- Insulates the wire in one stator slot from the steel core of a 230 V servo motor run from a PWM drive.
- The core is 42 mm long. Its slot lies between parallel-sided teeth 5.8 mm wide, 30° apart. Measured along a tooth from the motor axis, the flanks run from 22.40 to 32.85 mm. Slot corners have 0.4 mm radius, and the opening to the bore is 2.4 mm wide.
- A plastic ring on each end of the core has a matching recess, 2.3 mm deep, that stops the piece endwise.
- It goes in endwise before winding. The wire then presses it against the steel, and resin fixes it.
- After winding, a second film goes in between the slot's two coils. Its wings lap this piece's lips by 1.5 mm on the inside, and shut the wire off from the opening.
- Winding temperature about 106 °C.
- Slot area is scarce: each coil has 32 mm² and fills 64% of it.
- 720,000 a year.

Every tenth of a millimetre here is taken from the copper, so a moulded lining, with walls several times thicker, is out. I use PET film faced with aramid paper, 0.2 mm thick in all, whose 155 °C class covers the 106 °C winding. A machine cuts it and folds it to the slot.

One strip runs from one lip of the opening, round both flanks and the floor, to the other lip. There is no joint where wire could touch steel. Its five folds have a 0.4 mm outer radius, the same as the slot's corners, so the film lies against the steel.

The strip is 46.6 mm long. It stands 2.3 mm out of each end of the core, which gives creepage distance past the sharp sheet edge and fills the end rings' recesses, so it can't creep along during winding.

The part in CadQuery (millimetres):

```python
"""Slot liner. One film from lip to lip of the slot on +x, and longer than the stack; the recesses in the end rings hold it endwise."""

from math import cos, dist, radians, sin, tan
import cadquery as cq

SLOTS = 12
SHEET = 0.35
SHEETS = 120
STACK_L = SHEET * SHEETS
TOOTH_W, TOOTH_TIP, TOOTH_ROOT, SLOT_OPENING = 5.8, 22.4, 32.85, 2.4
HALF_SLOT = 180 / SLOTS
FILM = 0.2
LINER_OUT = 2.3
LINER_L = STACK_L + 2 * LINER_OUT


def polar(r, angle):
    return r * cos(radians(angle)), r * sin(radians(angle))


def turned(point, angle):
    c, s = polar(1, angle)
    return point[0] * c - point[1] * s, point[0] * s + point[1] * c


def lean(height, angle):
    return height * tan(radians(angle))


def beside_lane(u, off):
    """How far from its tooth's middle, at u along the tooth, a point lies that is so far off the slot's middle."""
    return lean(u, HALF_SLOT) - off / cos(radians(HALF_SLOT))


def slot_corners(inset=0):
    """Tip, root and floor of the slot that lies on +x, on its lower side, so far clear of the iron."""
    tip, root, flank = TOOTH_TIP + inset, TOOTH_ROOT - inset, TOOTH_W / 2 + inset
    return [turned(p, -HALF_SLOT) for p in ((tip, flank), (root, flank), (root, beside_lane(root, 0)))]


def liner_folds(inset):
    """One face of the film from lip to lip; the film's ends are square to it."""
    lip = turned((TOOTH_TIP + inset, beside_lane(TOOTH_TIP + FILM / 2, SLOT_OPENING / 2)), -HALF_SLOT)
    *side, floor = [lip, *slot_corners(inset)]
    return [*side, floor, *[(x, -y) for x, y in reversed(side)]]


def edges_at(body, points):
    """The upright edges that stand on the given points."""
    return body.edges("|Z").filter(
        lambda e: any(dist((e.Center().x, e.Center().y), p) < 1e-3 for p in points)
    )


outer = liner_folds(0)
inner = liner_folds(FILM)
length = LINER_L

strip = (
    cq.Workplane("XY")
    .workplane(offset=-length / 2)
    .polyline([*outer, *reversed(inner)])
    .close()
    .extrude(length)
)
# the middle of the film bends at 1.5 * FILM
strip = edges_at(strip, outer[1:-1]).fillet(2 * FILM)
strip = edges_at(strip, inner[1:-1]).fillet(FILM)

result = strip
```
